Each axle end of a pool robot sits in a round recess in the plastic side plate, 33.0 mm across at its floor, 33.1 mm at the outer face and 5 mm deep. We need a cover for it that a dealer can take off with a flat blade and refit many times. From the recess floor, an 8 mm axle end stands up 3 mm and a 14 mm retaining clip reaches 1.4 mm, and the axle's end play can add 0.5 mm to both; the cover carries no load but knocks against pool walls, in sun and chlorinated water. Quantity: 80,000 a year.

Repeated removal without screws, in a recess with no undercut, asks for a soft plug that holds by friction. I mould it in TPE, which gives way both to the recess and to knocks.

A rounded bead near the middle of the skirt measures 33.7 mm, about 0.65 mm more than the recess there. Below it the skirt narrows to 31.8 mm, so the cap finds its way in. At the outer face it is 32.8 mm, which leaves about 0.15 mm all round. That only guides the blade in: for a 0.5 mm tip the soft skirt must give another 0.35 mm there, and the full 0.5 mm at the bead. The mould parts on the bead's crest, so the bead needs no slide.

The hollow is 28.6 mm wide and 3.8 mm deep, and clears the axle end by 0.8 mm, or by 0.3 mm when the axle has slid fully toward the cap. The face is 1.2 mm thick at its edge and domed by 1.6 mm, so it slides off a wall and does not catch.

CAD program (CadQuery, mm):

```python
"""Hub cap. A soft plug: its bead grips the side plate's recess, and a blade prises it out.

The recess floor lies at z = 15, and the plate's outer face at z = 20.
"""

import math
import cadquery as cq

FINE = 0.6  # degrees: on ribs, bosses and bores
PLATE_DEEP = 20
HUB_RECESS = 33
HUB_FLOOR = 15


def lean(height, angle=FINE):
    return abs(height) * math.tan(math.radians(angle))


def dome_middle(d, z0, high):
    """The point (r, z) halfway up the arc of a spherical cap, d across at z0."""
    r = (d * d / 4 + high * high) / (2 * high)
    half = math.asin(d / 2 / r) / 2
    return r * math.sin(half), z0 + high - r + r * math.cos(half)


HUB_BEAD = HUB_FLOOR + 2.2
DOME = 1.6

r = HUB_RECESS / 2
skirt = [(r - 0.6, HUB_FLOOR), (r - 0.1, HUB_BEAD - 1), (r + 0.33, HUB_BEAD - 0.45), (r + 0.35, HUB_BEAD), (r + 0.33, HUB_BEAD + 0.45), (r - 0.05, HUB_BEAD + 0.8), (r - 0.1, PLATE_DEEP)]

# The hollow narrows from the open end to its ceiling
bore = (HUB_RECESS - 4.4) / 2
ceiling = PLATE_DEEP - 1.2
hollow = [(0, ceiling), (bore - lean(ceiling - HUB_FLOOR), ceiling), (bore, HUB_FLOOR)]

result = (
    cq.Workplane("XZ")
    .polyline(hollow + skirt)
    .threePointArc(dome_middle(2 * skirt[-1][0], PLATE_DEEP, DOME), (0, PLATE_DEEP + DOME))
    .close()
    .revolve(360, (0, 0), (0, 1))
)
```
